A toy robot's torso front carries head, arms and boards, and closes at y = 0 on a back half with 2.6 mm screws at x ±24, z 72 and x ±17.7, z 10 above its underside. The back's skirts, 7.7 mm across, reach 1 mm past the seam round the upper two. It must seat a waist throat 22 mm deep and 33.8 to 35 wide in its floor; an 18 × 14 mm neck key below z 76.5, with a 23 × 18 mm flange under it from z 73.8 down; shoulder pivots at z 63.5, necked to 9.6 mm from x 33.5 to 37.2, with 5.2 mm detent tabs held 10 to 11.3 mm below; a window, z 36 to 65, under a 1.1 mm glued panel with 1.4 mm pegs (x ±10.5, z 31; x ±16.2, z 62); and boards on 2 mm screws at x ±20, z 18.1 and 40.1, y −9, and x ±18.5, z 50, y −19. The neck brings 1.1 N·m; make 100,000 yearly.

Most of the neighbours have to be trapped rather than fastened, so the seats for waist, neck and shoulders are cut half into this shell's seam and half into the back's. It is ABS, moulded and drawn forward, with a 2.2 mm wall.

The chest panel lies in a recess 1.15 mm deep, which leaves 1.05 mm of wall under it, and four holes take its pegs. The window drops into its pocket from the front on to a ledge 1.4 mm thick, and the panel then shuts it in.

Shoulder necks run in 9.85 mm seats. Ribs cradle each pivot, and one more stands 0.1 mm ahead of the detent's tab and keeps it from turning forward. A pad thickens the roof to 2.6 mm under the neck.

Board posts and screw bosses all point to the open side, so they need no slides. The upper bosses are tied to the roof by ribs. The gills and the belly shield are relief; one gill is pierced. A solid shield would make the wall about 3.6 mm thick there, against 2.2 mm around it, and would sink on the robot's front. So a pocket 1.3 mm deep lies behind the shield and leaves about 2.3 mm. It slopes as the shield's edge does and ends 2.4 mm inside it, which keeps the step between them about as thick as the wall. Only along the slit above the shield is it thinner, a lip of 0.8 to 1.7 mm.

CAD program (CadQuery, mm):

```python
"""Torso front. The window lies in a pocket, on a ledge, and the chest panel shuts it in."""

import math
import cadquery as cq

X, Y, Z = cq.Vector(1, 0, 0), cq.Vector(0, 1, 0), cq.Vector(0, 0, 1)
LEFT = 1
RIGHT = -1
TOP = 1
BOTTOM = -1
SIDES = (LEFT, RIGHT)
TORSO_Z = 88
SHOULDER_Z = 151.5
SHOULDER_TURN = {LEFT: -27, RIGHT: 3}
BODY_WALL = 2.2
RIB = 1.1
DRAFT, SKIN_DRAFT, SHUT_OFF = 0.6, 1.5, 3
LEAN = math.tan(math.radians(SKIN_DRAFT))
PLAY = 0.15
GLUE = 0.05
SMALL = dict(d=2.0, pilot=1.6, boss=4.0)
LARGE = dict(d=2.6, pilot=2.1, well=5.5, boss=5.2)
SPIGOT = 1.0
NECK_D = 22
NECK_Z = 164.5
NECK_KEY = (18, 14)
NECK_FLANGE = (23, 18, 2.4)
NECK_GRIP = 2.7
TORSO_ROWS = [(-3, 23.4, 9, 15.5), (1, 24.2, 12.5, 19.8), (5, 25, 15.3, 23), (11, 26.2, 18, 25.6), (22, 28.4, 20.8, 27.6), (37, 31.6, 22.6, 28.5), (52, 34.3, 22, 28.2), (64, 35.5, 19, 26.8), (80, 35.5, 13.5, 23.4)]
TORSO_HIGH, TORSO_BEVEL = 77.5, 2.4
TORSO_TOP = [(10, 77.2), (17, 73.6), (31, 69.2)]  # depth, z
PANEL, PANEL_END, PANEL_T, SLIT = [(13.1, 27.3, 0.6), (19, 70.5, 0), (22, 82, 0)], -9.5, 1.05, (23, 1.3)
PANEL_PEGS, PANEL_PEG = [(s * x, z) for x, z in ((10.5, 31), (16.2, 62)) for s in SIDES], (1.4, 1.8)  # across, long
WINDOW = [(8, 36.2, 6), (13, 64.6, 4.5)]
WINDOW_Z = 50
WINDOW_FLANGE = 1.6
LEDGE_WIDE = 2
LEDGE_T = 1.4
BELLY, BELLY_PROUD = [(9.6, 9.4, 10), (13.4, 26.4, 0)], 1.3
GILLS, GILL, GILL_TILT, GILL_DEEP, GILL_HOLE = [(26, 57), (24.9, 52.8), (24, 48.6)], (7, 1.9), 14, 0.5, (2.8, 1.3)
COLLAR_D, COLLAR_X = 17, 37
UPPER_SCREW = (24, 72)
LOWER_SCREW = (17.7, 10)
MAIN_BOARD_Z = 34.6
MAIN_BOARD_Y = -9
MAIN_SCREWS = [(s * 20, z) for z in (-16.5, 5.5) for s in SIDES]
CHEST_BOARD_Y = -19
CHEST_SCREW_X = 18.5
THROAT = (17, 11)
CLICKS = 24
CLICK_LIFT = 0.9
RING_T = 3
RING_TAB = (5.2, 12.2)
FORK = (10, 11.3)
FORK_PLAY = 0.1
SHOULDER_CLICK_X = 31
PIVOT_GROOVE = (33.5, 37.2)
PIVOT_D = 11.5
PIVOT_NECK = 9.6


def rounds(points, way, d, length, draft=0.0):
    """Round posts or holes from each point along way; they widen by the draft."""
    if draft:
        end = d / 2 + length * math.tan(math.radians(draft))
        posts = [cq.Solid.makeCone(d / 2, end, length, cq.Vector(p), way) for p in points]
    else:
        posts = [cq.Solid.makeCylinder(d / 2, length, cq.Vector(p), way) for p in points]
    return cq.Workplane(obj=cq.Compound.makeCompound(posts))


def block(x, y, z, draft=DRAFT):
    """A rib or pocket between these bounds; along y they are (tip, root), and it widens toward the root."""
    wide, high = abs(x[1] - x[0]), abs(z[1] - z[0])
    g = 2 * abs(y[1] - y[0]) * math.tan(math.radians(draft))
    return (
        cq.Workplane("XZ", origin=(sum(x) / 2, y[0], sum(z) / 2))
        .rect(wide, high)
        .workplane(offset=y[0] - y[1])
        .rect(wide + g, high + g)
        .loft(ruled=True)
    )


def about(middle, size):
    return middle - size / 2, middle + size / 2


def pilots(points, way, screw, depth):
    """Pilot holes with a lead-in; a long boss is cored on below its screw."""
    return rounds(points, way, screw["pilot"], depth, -DRAFT).union(rounds(points, way, screw["d"] + 0.1, 0.5, -30))


def rounded(places, size, radius):
    """A sketch of rounded rectangles at places (x, z, tilt)."""
    return (
        cq.Sketch()
        .push([cq.Location((x, z, 0), (0, 0, 1), tilt) for x, z, tilt in places])
        .rect(*size)
        .reset()
        .vertices()
        .fillet(radius)
    )


def outline(corners, grow=0.0):
    """A sketch through corners (x, y, radius), which are one side of it."""
    corners = [*corners, *[(-x, y, r) for x, y, r in corners[::-1]]]
    wire = cq.Wire.makePolygon([cq.Vector(x, y, 0) for x, y, _ in corners], close=True)
    if grow:
        wire = wire.offset2D(grow, "intersection")[0]
    for x, y, r in corners:
        if r and r + grow > 0.1:
            corner = min(wire.Vertices(), key=lambda v: math.hypot(v.X - x, v.Y - y))
            wire = wire.fillet2D(r + grow, [corner])
    return cq.Sketch().face(wire)


def forward(sketch, start, deep, taper=None):
    """The sketch, extruded forward from a depth in the chest."""
    return cq.Workplane("XZ", origin=(0, -start, 0)).placeSketch(sketch).extrude(deep, taper=taper)


def curve(rows, at):
    """The sizes at any station, on smooth curves through the rows that never overshoot them."""
    k = min(max(sum(r[0] <= at for r in rows) - 1, 0), len(rows) - 2)

    def slope(i, j):
        p, q = ((rows[n + 1][j] - rows[n][j]) / (rows[n + 1][0] - rows[n][0]) for n in (max(i - 1, 0), min(i, len(rows) - 2)))
        return 2 * p * q / (p + q) if p * q > 0 else 0

    h = rows[k + 1][0] - rows[k][0]
    t = (at - rows[k][0]) / h
    return [(1 + 2 * t) * (1 - t) ** 2 * rows[k][j] + t * (1 - t) ** 2 * h * slope(k, j) + t * t * (3 - 2 * t) * rows[k + 1][j] + t * t * (t - 1) * h * slope(k + 1, j) for j in range(1, len(rows[0]))]


def even(rows, count):
    """Rows at even steps along the skin: a loft through uneven sections bulges."""
    run = [0]
    for a, b in zip(rows, rows[1:]):
        run.append(run[-1] + math.hypot(b[0] - a[0], max(abs(v - u) for u, v in zip(a[1:], b[1:]))))
    return [curve([(s, *r) for s, r in zip(run, rows)], run[-1] * k / (count - 1)) for k in range(count)]


def eased(corners):
    """A closed section through corners (point, ease); each is blended over its ease."""
    edges, ends = [], []
    for k, (p, ease) in enumerate(corners):
        p, before, after = cq.Vector(p), cq.Vector(corners[k - 1][0]), cq.Vector(corners[(k + 1) % len(corners)][0])
        ends.append((p + (before - p).normalized() * ease, p, p + (after - p).normalized() * ease))
    for k, (a, p, b) in enumerate(ends):
        if corners[k][1]:
            edges.append(cq.Edge.makeBezier([a, p, b]))
        edges.append(cq.Edge.makeLine(b, ends[(k + 1) % len(ends)][0]))
    return cq.Wire.assembleEdges(edges)


def torso_half(wall=0.0):
    """The torso before its seam, less a wall."""
    sections = []
    for z, half, corner, middle in even(TORSO_ROWS, 12):
        half, corner, middle, bevel = half - wall, corner - wall * 1.05, middle - wall * 1.05, TORSO_BEVEL - wall * 0.4
        edge, bow = half - corner * LEAN, -(middle + (middle - corner) / 3)
        left = [cq.Vector(half, 1 if wall else 0, z), cq.Vector(edge, 1.3 * bevel - corner, z), cq.Vector(edge - bevel, -corner, z)]
        right = [cq.Vector(-p.x, p.y, p.z) for p in left]
        line = [*right[::-1], *left]
        front = cq.Edge.makeBezier([left[2], cq.Vector(edge / 2, bow, z), cq.Vector(-edge / 2, bow, z), right[2]])
        sections.append(cq.Wire.assembleEdges([front, *(cq.Edge.makeLine(a, b) for a, b in zip(line, line[1:]))]))
    *slope, last = [(-y, z - wall * (1.15 if k else 1)) for k, (y, z) in enumerate(TORSO_TOP)]
    profile = [((2, wall - 2 * LEAN), 0), ((2, TORSO_HIGH - wall), 0), *((p, 3) for p in slope), (last, 0), ((last[0], wall + abs(last[0]) * LEAN), 0)]
    side_view = cq.Workplane("YZ").add(eased([((0, *p), ease) for p, ease in profile])).toPending().extrude(45, both=True)
    return cq.Workplane(obj=cq.Solid.makeLoft(sections)).intersect(side_view)


CHEST = 5  # sketches at this depth are extruded forward through the chest
PIVOT_Z = SHOULDER_Z - TORSO_Z
UPPER_SCREWS = [(s * UPPER_SCREW[0], 0, UPPER_SCREW[1]) for s in SIDES]
LOWER_SCREWS = [(s * LOWER_SCREW[0], 0, LOWER_SCREW[1]) for s in SIDES]
MAIN_POSTS = [(x, MAIN_BOARD_Y, MAIN_BOARD_Z + z) for x, z in MAIN_SCREWS]
CHEST_POSTS = [(s * CHEST_SCREW_X, CHEST_BOARD_Y, WINDOW_Z) for s in SIDES]
TAB_TURN = SHOULDER_TURN[RIGHT] % (360 / CLICKS)


def torso_ribs(room):
    """In a torso half's room: the neck's pad, a cradle for each shoulder pivot, and a fork for the tab of its detent ring."""
    y, r, cradle_x = (1, -32), PIVOT_D / 2 + PLAY, SHOULDER_CLICK_X + 0.2
    room = room.cut(block(about(0, NECK_FLANGE[0] + 3), y, (NECK_Z - TORSO_Z - NECK_GRIP + 0.1, TORSO_HIGH + 5)))
    tab_y = sum(FORK) / 2 * math.tan(math.radians(TAB_TURN))
    for s in SIDES:
        for k in (TOP, BOTTOM):
            room = room.cut(block((s * cradle_x, s * 40), y, (PIVOT_Z + k * r, PIVOT_Z + k * (r + RIB))))
        room = (
            room.cut(block((s * cradle_x, s * 40), (-r, -32), about(PIVOT_Z, RIB)))
            .union(block((s * (SHOULDER_CLICK_X - 0.5), s * PIVOT_GROOVE[0]), (0.05 - r, 0.8), about(PIVOT_Z, 2 * r - 0.1), draft=0))
            .cut(block((s * (SHOULDER_CLICK_X - RING_T - CLICK_LIFT), s * 40), (tab_y - RING_TAB[0] / 2 - FORK_PLAY, -32), [PIVOT_Z - radius for radius in FORK]))
        )
    return room


def torso_seats():
    """The seats of neck, waist and shoulders, half in each shell."""
    neck = NECK_Z - TORSO_Z
    seats = (
        rounds([(0, 0, neck)], Z, NECK_D + 0.4, 4)
        .union(block(about(0, NECK_KEY[0] + 0.2), (-NECK_KEY[1] / 2 - 0.1, 2), (neck - NECK_GRIP - 1, neck + 1)))
        .union(block(about(0, 2 * THROAT[0] + 0.1), (-THROAT[1] - PLAY, 2), (-0.5, BODY_WALL + 1), draft=SHUT_OFF))
    )
    for s in SIDES:
        seats = seats.union(rounds([(s * (SHOULDER_CLICK_X + 1), 0, PIVOT_Z)], X * s, PIVOT_NECK + 0.25, 8))
    return seats


def collars():
    pair = [cq.Solid.makeCone(COLLAR_D / 2 - 0.8, COLLAR_D / 2 + 0.8, 4.5, cq.Vector(s * COLLAR_X, 0, PIVOT_Z), X * -s) for s in SIDES]
    return cq.Workplane(obj=cq.Compound.makeCompound(pair)).intersect(
        block(about(0, 2 * COLLAR_X - 0.3), (-COLLAR_D / 1.6, 0), about(PIVOT_Z, 2 * COLLAR_D))
    )


seat = BODY_WALL + 0.1 + GLUE

# the pocket behind the belly's shield, which keeps the wall even
pocket = forward(outline(BELLY), 21, 10, taper=20).intersect(torso_half(BODY_WALL - BELLY_PROUD))

room = torso_half(BODY_WALL).cut(
    forward(outline(WINDOW, grow=WINDOW_FLANGE + PLAY + RIB), CHEST, 30).cut(torso_half(seat + LEDGE_T))
)
room = (
    torso_ribs(room)
    .union(rounds([(x, 0.7, z) for x, _, z in UPPER_SCREWS], -Y, LARGE["well"] + 2 * RIB + 0.4, SPIGOT + 0.9))  # room for the back's skirts
    .cut(rounds([(x, 1, z) for x, _, z in UPPER_SCREWS + LOWER_SCREWS], -Y, LARGE["boss"], 32, DRAFT))
)
for x, _, z in UPPER_SCREWS:
    room = room.cut(block(about(x, LARGE["boss"] - 1.2), (-SPIGOT - 0.3, -32), (z, TORSO_HIGH + 2)))  # ties them to the roof
room = room.cut(rounds(MAIN_POSTS + CHEST_POSTS, -Y, SMALL["boss"], 22, DRAFT)).union(pocket)

belly = forward(outline(BELLY, grow=2.4), 21, 10, taper=20).intersect(torso_half(-BELLY_PROUD))
gills = rounded([(s * x, z, s * GILL_TILT) for x, z in GILLS for s in SIDES], GILL, 0.4)
gill_hole = rounded([(*GILLS[-1], GILL_TILT)], GILL_HOLE, 0.3)
panel_pegs = cq.Sketch().push(PANEL_PEGS).circle((PANEL_PEG[0] + 0.15) / 2)

shell = (
    torso_half()
    .union(belly)
    .union(collars())
    .cut(room)
    .cut(forward(outline(PANEL, grow=PLAY), -PANEL_END - PLAY, 25).cut(torso_half(PANEL_T + 2 * GLUE)))
    .cut(forward(panel_pegs, CHEST, 30).cut(torso_half(BODY_WALL + LEDGE_T + 1)))
    .cut(forward(outline(WINDOW, grow=WINDOW_FLANGE + PLAY), CHEST, 30).cut(torso_half(seat)))
    .cut(forward(outline(WINDOW, grow=WINDOW_FLANGE - LEDGE_WIDE), 20, 12))
    .cut(forward(gills, CHEST, 30).cut(torso_half(GILL_DEEP)))
    .cut(forward(gill_hole, 19, 10))
    .cut(block(about(0, SLIT[0]), (-35, -20), (PANEL[0][1] - SLIT[1], PANEL[0][1] + 0.1), draft=0))
    .cut(torso_seats())
    .cut(pilots(UPPER_SCREWS, -Y, LARGE, 16))
    .cut(pilots(LOWER_SCREWS, -Y, LARGE, 18))
    .cut(pilots(MAIN_POSTS, -Y, SMALL, 11))
    .cut(pilots(CHEST_POSTS, -Y, SMALL, 5.4))
)

result = shell
```
